One side of a server's drive tray slides in a groove 13.6 high on this piece, which fills most of the 3.7 mm between a steel arm and the groove's floor and also houses two light guides, each 1.5 wide and 1.8 deep. With sizes from the groove's centreline and the tray's front, the guides enter at −2.5 and +0.5, run at −3.5 and −1.2 and end at ±2.5, 134 back, where they must be guarded from knocks; three bars 1.2 wide, 45, 78 and 112 back, tie them into one moulding, with its gate scar at the middle one; drive screws with heads 4.5 × 0.8 stand on the arm at +3.5, 40.7 and 117.3 back. The arm is one side of a steel frame, whose cross-piece starts 28.4 back; a spacer in front of that stops 2.2 short of the arm's outer face, but for a prop from −3.7 to +1.7 that comes within 0.9 of it. The arm ends 131.5 back and offers three hooks, 0.6 deep, that point 1.2 forward from tabs 0.4 thick and 2 long: two at ±4.8, 31.8 back and 2.2 off the arm, and one at +4.2, 108 back and 1.2 off it; a sheet closes the space at 26.4, after this piece is fitted, and 200,000 are needed a year, to UL 94 V-0.

It slides and has an intricate inner face, so it is moulded in PC-ABS V0, 3.5 thick and 12.5 high. Ears near the front widen it to 13.2, which takes up most of the groove's play there.

The guides and their ties lie in one channel 2 deep, which forks 130 back and is open toward the arm: they drop in, and the arm covers them. Pockets beside the channel even out the wall.

The rail slides 1.3 to the rear under the three hooks until a small stud clicks over the arm's end. The sheet then blocks its foot. The third hook sits in a closed slot, so the far end can't lift or shift sideways; its seat needs a side core.

Slots 5.2 wide, open to the edge, clear the drive's screws, so no plastic is clamped under them. The tip tapers to find the groove, and ends in three prongs that reach 3 mm past the guides.

The model, in FreeCAD:

```python
"""Light rail.

x runs across the groove, whose centreline is at x = 1 (RAIL_X); y runs back from the tray's front,
and names in _Z are lengths along it; z runs from the arm's outer face toward the groove's floor.
"""

import math
import FreeCAD as App
import Part
from FreeCAD import Vector

PLAY = 0.1
FIT = 0.2
ARM_X = (-5.5, 7.5)
HOLE_X = ARM_X[1] - 3
HOLE_FIRST = 40.7
HOLE_PITCH = 76.6
HOLE_Z = (HOLE_FIRST, HOLE_FIRST + HOLE_PITCH)
DRIVE_HEAD_D = 4.5  # four M3 x 3 wafer-head screws, head 4.5 x 0.8, bear on the steel arms and lie within the rails' section
DECK, SHIELD_T, SPACER_T, FRAME_T = 26.25, 0.15, 2, 0.4
SPACER_Z = DECK + SHIELD_T
FRAME_Z = SPACER_Z + SPACER_T
RAIL_X = sum(ARM_X) / 2
RAIL_HALF = 6.25
RAIL_R = 0.4
RAIL_T, RAIL_TIP = 3.5, 137
EAR_HALF, EAR_Z, EAR_RAMP = 6.6, (29.5, 36), 1.5
NOSE, NOSE_IN, LEAD_IN, POINT_L = 6, 1.1, 4, 1.8
NOTCH_W, NOTCH_FLOOR, HEAD_SLOT_W, TAB_SLOT_W = 5.8, 1.2, DRIVE_HEAD_D + 0.7, 1
PRONG_GAP = (1.2, 3.6)
PRONG_FLARE = 0.6
PRONG_ROOT = 133.3
RAIL_SEAT = 2  # thickness under the frame's hooks
SLIDE, TOE, TOE_HALF = 1.3, 2, 5.5  # a rail slides under the hooks until its toes meet the frame
PROP_HALF = 2.7
CORING = [((1.9, 5.9), (HOLE_Z[0] + 4.3, 104.5)), ((1.9, 3.6), (100, HOLE_Z[1] - 4.3))]  # x and y
ARM_TOP = 131.5
TAB_HALF = 4.6
TAB_Z = 31.8
TAB_W = 2
FAR_TAB_HALF, FAR_TAB_Z, FAR_SEAT = 4, 108, 1  # in a closed slot, it holds the light rail's far end down and both ways across
STUD_W, STUD_L, STUD_AT = 1.5, 0.8, (RAIL_X, ARM_TOP)  # a stud of each rail clicks over its arm's end
PIPE_W = 1.5
PIPE_R = 12
PIPE_END = 134
PIPE_X, PIPE_LANES, LAMP_HALF = 1.5, (-2.5, -0.2), 2.5  # at the front, past the screw notches, at the lamps
PIPE_RUNS = [[(edge * PIPE_X, 0), (edge * PIPE_X, jog), (lane, 39), (lane, 121), *[(RAIL_X + edge * LAMP_HALF, z) for z in (130, PIPE_END)]]
             for edge, jog, lane in zip((-1, 1), (34, 31), PIPE_LANES)]
PIPE_TIES = (45, 78, 112)


def both(half, centre=0):
    return centre - half, centre + half


def mirrored(half):
    """The corners of a symmetric outline, from one half."""
    return half + [(-u, *rest) for u, *rest in half[::-1]]


def bends(corners, shift=0, closed=True):
    """The corners of a line moved to its left: one point each, or three on an arc where there is a radius."""
    points = [Vector(c[0], c[1], 0) for c in corners]
    after = []
    for start, end in zip(points, points[1:] + points[:1]):
        along = (end - start).normalize()
        after.append(Vector(-along.y, along.x, 0))
    before = after[-1:] + after[:-1]
    if not closed:
        before[0] = after[0]
        after[-1] = before[-1]
    result = []
    for corner, point, a, b in zip(corners, points, before, after):
        mitre = (a + b) * (1 / (1 + a.dot(b)))
        if len(corner) > 2:
            radius = math.copysign(corner[2], a.cross(b).z)
            centre = point + mitre * radius
            result.append([centre - n * (radius - shift) for n in (a, (a + b).normalize(), b)])
        else:
            result.append([point + mitre * shift])
    return result


def outline(corners, z=0):
    """A closed wire through points and arcs."""
    edges = []
    for corner, following in zip(corners, corners[1:] + corners[:1]):
        if len(corner) == 3:
            edges.append(Part.Arc(*corner).toShape())
        edges.append(Part.LineSegment(corner[-1], following[0]).toShape())
    wire = Part.Wire(edges)
    wire.translate(Vector(0, 0, z))
    return wire


def polygon(points, z=0):
    return Part.makePolygon([Vector(x, y, z) for x, y in [*points, points[0]]])


def raised(wire, height):
    return Part.Face(wire).extrude(Vector(0, 0, height))


def drafted(corners, height, angle):
    """A block that narrows away from the parting plane."""
    inset = abs(height) * math.tan(math.radians(angle))
    return Part.makeLoft([outline(bends(corners), RAIL_SEAT),
                          outline(bends(corners, inset), RAIL_SEAT + height)], True, True)


def span(x, y, z, radius=0):
    """The block between three pairs of limits, with its upright edges rounded."""
    block = Part.makeBox(x[1] - x[0], y[1] - y[0], z[1] - z[0], Vector(x[0], y[0], z[0]))
    if radius:
        upright = [e for e in block.Edges if abs(e.Vertexes[0].Z - e.Vertexes[1].Z) > 1e-6]
        block = block.makeFillet(radius, upright)
    return block


def strip(line, width, height):
    """A band of even width about a centre line."""
    corners = [line[0], *[(x, y, PIPE_R) for x, y in line[1:-1]], line[-1]]
    left = bends(corners, width / 2, closed=False)
    right = bends(corners, -width / 2, closed=False)
    return raised(outline(left + [bend[::-1] for bend in right[::-1]]), height)


def screw_slot(width, y, z):
    """The outline of a slot from a drive screw out past the rail's edge."""
    r, end = width / 2, HOLE_X + NOTCH_W
    return outline([[Vector(HOLE_X, y + r, 0), Vector(HOLE_X - r, y, 0), Vector(HOLE_X, y - r, 0)],
                    [Vector(end, y - r, 0)], [Vector(end, y + r, 0)]], z)


# ears, a tapered tip and draft both ways from the parting plane
half = [(RAIL_HALF, SPACER_Z), (RAIL_HALF, EAR_Z[0] - EAR_RAMP, 2), *[(EAR_HALF, z, 2) for z in EAR_Z],
        (RAIL_HALF, EAR_Z[1] + EAR_RAMP, 2), (RAIL_HALF, RAIL_TIP - NOSE, 15), (RAIL_HALF - NOSE_IN, RAIL_TIP, 0.6)]
parting = [(RAIL_X + u, *rest) for u, *rest in mirrored(half)]
rail = drafted(parting, RAIL_T - RAIL_SEAT, 2)
face = max(rail.Faces, key=lambda f: f.CenterOfMass.z)
rim = sorted(face.Edges, key=lambda e: e.CenterOfMass.y)[1:]  # all but the front edge
rail = rail.makeFillet(RAIL_R, rim)
rail = rail.fuse(drafted(parting, -RAIL_SEAT, 1))

# lead-ins on both faces point the tip; a chamfer at the foot
for corners in [
    [(RAIL_TIP - LEAD_IN, RAIL_T), (RAIL_TIP, RAIL_SEAT + 0.3), (RAIL_TIP, RAIL_T)],
    [(RAIL_TIP - POINT_L, 0), (RAIL_TIP, RAIL_SEAT - 0.5), (RAIL_TIP, 0)],
    [(SPACER_Z, RAIL_T - 0.6), (SPACER_Z + 1, RAIL_T), (SPACER_Z, RAIL_T)],
]:
    wire = Part.makePolygon([Vector(-2 * RAIL_HALF, y, z) for y, z in [*corners, corners[0]]])
    rail = rail.cut(Part.Face(wire).extrude(Vector(4 * RAIL_HALF, 0, 0)))

# two toes between the sheet and the frame's cross-piece, with a gap for the spacer's prop
toes = span(both(TOE_HALF, RAIL_X), (SPACER_Z + RAIL_SEAT * math.tan(math.radians(1)), FRAME_Z - FIT), (-TOE, 0))
toes = toes.cut(span(both(PROP_HALF + 3 * PLAY), (SPACER_Z, FRAME_Z), (-TOE, 0)))
rail = rail.fuse(toes)
x, end = STUD_AT
rail = rail.fuse(span(both(STUD_W / 2, x), (end + 3 * PLAY, end + 3 * PLAY + STUD_L), (-FRAME_T, 0)))

# slots for the tabs, with a chamfered mouth and a seat for the hook
top = TAB_Z + TAB_W + SLIDE + PLAY
foot = TAB_Z - FIT
for edge in (-1, 1):
    x = sorted(RAIL_X + edge * (TAB_HALF - FIT + u) for u in (0, TAB_SLOT_W))
    mouth = Part.makeLoft([
        polygon([(x[0] - c, foot - c), (x[1] + c, foot - c), (x[1] + c, top + c), (x[0] - c, top + c)], 0.25 - c)
        for c in (0.25, 0)
    ], True, True)
    hook_seat = span(x, (TAB_Z - SLIDE - PLAY, top), (RAIL_SEAT, RAIL_SEAT + RAIL_T), 0.4)
    rail = rail.cut(span(x, (foot, top), (0, RAIL_SEAT + 0.25))).cut(mouth).cut(hook_seat)

# a slot from each drive screw out through the rail's edge
for z in HOLE_Z:
    rail = rail.cut(raised(screw_slot(HEAD_SLOT_W, z, 0), RAIL_T))

# recesses that the drive's screws pass through; a countersunk M3 head sinks under the sliding face too
sink = (NOTCH_W - HEAD_SLOT_W) / 2
for z in HOLE_Z:
    recess = span((HOLE_X - NOTCH_W / 2 - PLAY, HOLE_X + NOTCH_W), both(NOTCH_W / 2 + PLAY, z), (NOTCH_FLOOR, RAIL_T), 1.5)
    countersink = Part.makeLoft([screw_slot(HEAD_SLOT_W, z, NOTCH_FLOOR - sink),
                                 screw_slot(NOTCH_W, z, NOTCH_FLOOR)], True, True)
    rail = rail.cut(recess).cut(countersink)

# channel for the light pipe, room for its gate scar, and coring that evens the wall
first, second = PIPE_RUNS
for run in PIPE_RUNS:
    rail = rail.cut(strip(run, PIPE_W + 2 * PLAY, RAIL_SEAT))
rail = rail.cut(raised(polygon([*first[-2::-1], *second[:-1]]), RAIL_SEAT))
for pocket in [(both(PIPE_W, PIPE_LANES[0]), both(2, PIPE_TIES[1])), *CORING]:
    rail = rail.cut(span(*pocket, (0, RAIL_SEAT), 0.5))

# closed slot for the far tab, and the seat of its hook
rail = rail.cut(span(both(FRAME_T / 2 + FIT, RAIL_X + FAR_TAB_HALF + FRAME_T / 2),
                     (FAR_TAB_Z - FIT, FAR_TAB_Z + TAB_W + SLIDE + PLAY), (0, RAIL_SEAT)))
# a window from the light rail's edge, in which the far tab's hook lies
x = RAIL_X + FAR_TAB_HALF - FIT
rail = rail.cut(span((x, x + RAIL_HALF), (FAR_TAB_Z - FIT - SLIDE - PLAY, FAR_TAB_Z - FIT), (FAR_SEAT, RAIL_SEAT)))

# three pointed prongs guard the pipe's ends
inner, outer = PRONG_GAP
gap = [(inner, PRONG_ROOT), (outer, PRONG_ROOT), (outer + PRONG_FLARE, RAIL_TIP), (inner - PRONG_FLARE, RAIL_TIP)]
for edge in (-1, 1):
    rail = rail.cut(raised(polygon([(RAIL_X + edge * u, z) for u, z in gap]), RAIL_T))

result = rail.removeSplitter()
Part.show(result)
```
